Two guard doors meet in the middle of an opening, lying in one plane with a 5 mm gap. The first to open carries the handle. The second must stay shut until the first has swung out, and this part makes sure of that.

It sits on the outer face of the first door's upright, which is 30 mm wide. Datum is the upright's centre line. Two 5.5 mm holes lie on it, 13 mm apart vertically, in a 2.5 mm wall, with screws coming from inside. The second door's upright starts 20 mm from the datum and is also 30 mm wide. Someone may push the second door outward with 100 N. Each door is held shut by a guard lock good for 1000 N and by a 40 N magnet, both near the middle of the opening. Dusty shop air. We need 48 each year.

A flat tab that overlaps the second door is enough, since both doors lie in one plane. It is laser-cut from 6 mm mild steel, 50 × 46 mm, then tapped and powder-coated.

The tab reaches 38 mm from the screw line, so it covers the second upright by 18 mm. On the other side it runs 12 mm past the screws, which gives it a heel to pry against. With 100 N at the tip, the two screws share 100 × 50 / 12 = 417 N. Bending at the screw line is 100 × 38 / 216 mm³ = 18 MPa, counted across the 36 mm left between and beside the holes. The tab hands the push on to the first door, so it holds only while that door's lock does. With the locks released, the two magnets hold 80 N, and 100 N at the second door's free edge pushes both doors open, the first ahead.

Both holes are tapped M5 through the full 6 mm, because the screws come from inside the upright. No nut or head stands out on the front.

When the first door stands open, the tab sticks out 38 - 15 = 23 mm past its edge at chest height, where square corners could hurt a passer-by. So its two free corners are rounded to 5 mm, and all edges are broken before coating.

CAD program (CadQuery, mm):

```python
"""Door lug.

The origin is the middle of the face that lies on the upright; y points up and z outward.
The upright's centre line runs at x = 13, and the second door lies toward -x.
Edges are drawn sharp, and are broken before coating.
"""

import cadquery as cq

LUG_W = 50
LUG_H = 46
LUG_T = 6
LUG_R = 5  # of the free corners, which stand out past the open door
LUG_OFFSET = 13
LUG_SCREWS = (-16, -3)
LUG_TAPS = 5

lug = (
    cq.Workplane("XY")
    .box(LUG_W, LUG_H, LUG_T, centered=(True, True, False))
    .edges("|Z and <X")
    .fillet(LUG_R)
)

result = (
    lug.faces(">Z")
    .workplane(origin=(0, 0, 0))
    .pushPoints([(LUG_OFFSET, y) for y in LUG_SCREWS])
    .hole(LUG_TAPS)
)
```
